A temperature probe, 3.9 mm thick, lies in a hole in the side of a welding head's lens block, and its 1.6 mm lead comes straight out. Spatter flies here, and the part, 400 a year, must shield the probe and stop it from backing out. Taking the probe as datum, the block has M3 threads at x −19 and 5 and at z −13 and 13 mm. The flat face is free for 36 mm to the left, 27 mm up and 39 mm down; to the right a wire guide begins at 14 mm.

A flat plate is all this needs, laser-cut from 2 mm aluminium 5052. It weighs a few grams on the fastest axis of the robot, and paint protects it.

The useful detail is the lead's hole. At 2.4 mm it passes the 1.6 mm lead but not the 3.9 mm probe, so the plate itself keeps the probe in. The lead has to be threaded through before its plug goes on.

The plate is 38 by 42 mm. On the right it ends 12 mm from the probe, which leaves 2 mm to the wire guide, so either can be removed without the other. Four 3.4 mm holes match the threads, with 7 to 8 mm from hole centre to edge. Corners are rounded to 3 mm, and tumbling clears the outer edges. Its stones hardly reach into a 2.4 mm hole, so the lead's hole, where the lead might rub, is deburred by hand with a countersink, lightly and on both faces.

CAD program (FreeCAD, mm):

```python
"""Probe cover. The probe's axis is at x 122, y -157; y here is the brief's z, and z = 0 lies on the block's face."""

import FreeCAD as App
import Part
from FreeCAD import Vector

CLEAR = {3: 3.4, 4: 4.5, 5: 5.5, 6: 6.6, 8: 9, 10: 11, 12: 13.5, 16: 18}


def grid(us, vs):
    return [(u, v) for u in us for v in vs]


def slab(u0, u1, v0, v1, radius, height):
    """A plate on z = 0 with rounded corners."""
    plate = Part.makeBox(u1 - u0, v1 - v0, height, Vector(u0, v0, 0))
    upright = [e for e in plate.Edges if e.BoundBox.ZLength > height / 2]
    return plate.makeFillet(radius, upright)


def drill(point, d, depth):
    return Part.makeCylinder(d / 2, depth + 2, Vector(*point, -1))


LID = 2  # thickness of the sheet
PROBE_AT, PROBE_COVER, PROBE_SCREWS = (122, -157), (96, 134, -178, -136, 3), grid((103, 127), (-144, -170))

holes = [drill(p, CLEAR[3], LID) for p in PROBE_SCREWS] + [drill(PROBE_AT, 2.4, LID)]
piece = slab(*PROBE_COVER, LID).cut(holes)

result = piece
Part.show(result)
```
